We need 60,000 of these a year: three identical legs under a 1.4 kg table-top machine.

Take the machine's centre axis and the table, z = 0, as datum; r is the distance outward. The machine's base offers a downward-facing seat at z = 26, made of two ribs 17.6 mm apart that run from r = 24 to r = 64. Between them, at r = 47, is a boss for one 2.9 mm pan-head tapping screw, driven from below. The leg leaves the base through a notch that starts at r = 60. It is 25.1 mm wide at z = 1.5 and narrows upward by 3° a side.

At r = 142 the leg carries a glued rubber pad, 8 mm across and 2 mm high, which stands on the table. Design for 10 N up or down at the pad. Nothing may reach beyond r = 175.

A foot load of 10 N at r = 142 tries to prise the leg off its seat. The heel therefore reaches in to r = 24 at its lower rim; with its draft and rounded top edge, it bears on the ribs from r = 26.5. Pulled down, the leg pivots there and the screw takes 10 x 115.5/20.5 = 56 N. Pushed up, it pivots near r = 63 and the screw takes 49 N.

The leg is an ABS injection moulding, an open channel with 2 mm walls and five cross ribs. Two of the ribs stand close on either side of the screw. It is 24.5 mm wide at the root, with its top at z = 26, and 15.5 mm wide at the tip, with its top at z = 10.5, where the bending is least. The flanks have 3° of draft, which matches the notch.

The sole arches up to about 6 mm between base and tip. The pad sits on a cored post whose end is at z = 2, so the 2 mm pad reaches the table and the rim stays clear of it. A small dimple marks the top.

CAD program (CadQuery, mm):

```python
"""Leg."""

import math
import cadquery as cq

THIN_WALL = 2.0
RIB = 1.3
FINE_DRAFT = 0.6
FREE_DRAFT = 3.0
COVE = 1.1
ROOT_COVE = 0.5
CLEAR_D = 3.2
BASE_RIM = 1.5
LEG_ROOT, LEG_REACH = 63, 150
LEG_ROOT_WIDTH, LEG_TIP_WIDTH, LEG_ROOT_TOP, LEG_TIP_TOP = 24.5, 15.5, 26, 10.5
LEG_SOLE = ((85, BASE_RIM), (98, 6), (137, BASE_RIM))  # radius and height along the arch
DIMPLE_R, DIMPLE_D = 71, 4.5
LEG_INNER = 24
LEG_SCREW_R = 47
PAD_R = 142
PAD_D = 8
PAD_HEIGHT = 2


def lean(length, draft=FINE_DRAFT):
    """How far a drafted face moves sideways over that length."""
    return abs(length) * math.tan(math.radians(draft))


def outline(corners):
    """A sketch through corners (u, v) or (u, v, corner radius)."""
    sketch = cq.Sketch().polygon([corner[:2] for corner in (*corners, corners[0])])
    for u, v, radius in (corner for corner in corners if len(corner) > 2):
        sketch = sketch.vertices(cq.selectors.NearestToPointSelector((u, v, 0))).fillet(radius).reset()
    return sketch


def across(corners):
    """A side view (y, z) extruded across more than the leg's whole width."""
    return (
        cq.Workplane("YZ", origin=(-LEG_ROOT_WIDTH, 0, 0))
        .placeSketch(outline(corners))
        .extrude(2 * LEG_ROOT_WIDTH)
    )


def post(r, root, tip, diameter, draft=FINE_DRAFT):
    """A boss or core pin along z: the diameter holds at the tip and grows toward the root."""
    return (
        cq.Workplane("XZ", origin=(0, -r, 0))
        .polyline([(0, root), (diameter / 2 + lean(tip - root, draft), root), (diameter / 2, tip), (0, tip)])
        .close()
        .revolve(360, (0, 0, 0), (0, 1, 0))
    )


def rib(r, crest):
    """A rib across the leg, drafted toward its crest."""
    wide, narrow = RIB / 2, RIB / 2 - lean(LEG_ROOT_TOP - crest)
    return across(((-r - narrow, crest), (-r + narrow, crest), (-r + wide, LEG_ROOT_TOP), (-r - wide, LEG_ROOT_TOP)))


def leg_plan(depth, inset):
    """The plan of a leg's flanks, depth under their surface, with all sides moved in by the inset."""
    root, tip, inner, reach = LEG_ROOT_WIDTH / 2 - depth, LEG_TIP_WIDTH / 2 - depth, LEG_INNER + depth, LEG_REACH - depth
    bend = math.atan2(root - tip, reach - LEG_ROOT - 14)
    half = (
        (root - inset, -inner - inset, 4 - depth / 2 - inset),
        (root - inset, -LEG_ROOT - 14 + inset * math.tan(bend / 2), 150 - inset),
        (tip - inset * math.tan(math.pi / 4 - bend / 2), -reach + inset, tip - 0.7 - inset),
    )
    return outline([(-x, y, radius) for x, y, radius in half] + list(reversed(half)))


def leg_body(depth=0.0):
    """A leg as one solid, or the surface that lies depth under its top and flanks."""
    height = LEG_ROOT_TOP - BASE_RIM + 2
    side = ((0, -5), (0, LEG_ROOT_TOP - depth), (-LEG_ROOT - 1, LEG_ROOT_TOP - depth, 20), (-LEG_REACH - 1, LEG_TIP_TOP - depth), (-LEG_REACH - 1, -5))
    return (
        cq.Workplane("XY")
        .placeSketch(
            leg_plan(depth, 0),
            leg_plan(depth, lean(height, FREE_DRAFT)).moved(cq.Location(cq.Vector(0, 0, height))),
        )
        .loft(ruled=True)
        .translate((0, 0, BASE_RIM - 1))
        .intersect(across(side))
        # the rim of the top, without the joints across its bend
        .faces()
        .filter(lambda f: f.normalAt().z > 0.5)
        .edges()
        .filter(lambda e: abs(e.Center().x) > 1 or abs(e.Center().y + LEG_ROOT + 1) > 5)
        .fillet(COVE if depth else 1.2)
    )


def under_leg():
    """All that lies under a leg's arched sole."""
    return across(((0, -40), (0, BASE_RIM), *((-r, z, 8) for r, z in LEG_SOLE), (-200, BASE_RIM), (-200, -40)))


crests = {r: 19 - max(r - LEG_ROOT, 0) / 5 for r in (LEG_SCREW_R - 5.5, LEG_SCREW_R + 5.5, LEG_ROOT, 88, 115)}
inside = post(PAD_R, LEG_ROOT_TOP, PAD_HEIGHT, PAD_D - 0.6)
for r, crest in crests.items():
    inside = inside.union(rib(r, crest))
inside = inside.intersect(leg_body(THIN_WALL / 2))

leg = leg_body().cut(under_leg()).cut(leg_body(THIN_WALL)).union(inside)

# coves where the ribs and the pad's boss meet the walls, but not across the ribs' crests
rib_roots = leg.edges().filter(
    lambda e: e.BoundingBox().ylen < RIB / 2
    and any(abs(e.Center().y + r) < RIB / 2 and e.Center().z > crest + 0.01 for r, crest in crests.items())
)
boss_root = leg.edges(
    cq.selectors.BoxSelector(
        (-PAD_D / 2, -PAD_R - PAD_D / 2, PAD_HEIGHT + 1),
        (PAD_D / 2, -PAD_R + PAD_D / 2, LEG_ROOT_TOP),
        boundingbox=True,
    )
)
leg = leg.newObject(rib_roots.vals() + boss_root.vals()).fillet(ROOT_COVE)

leg = (
    leg.cut(post(PAD_R, 0, LEG_TIP_TOP - 1.2, 3.6).edges(">Z").fillet(ROOT_COVE))
    .cut(post(LEG_SCREW_R, 0, LEG_ROOT_TOP, CLEAR_D, 0))
    .cut(post(DIMPLE_R, LEG_ROOT_TOP, LEG_ROOT_TOP - 2, DIMPLE_D, 15))
)

result = leg
```
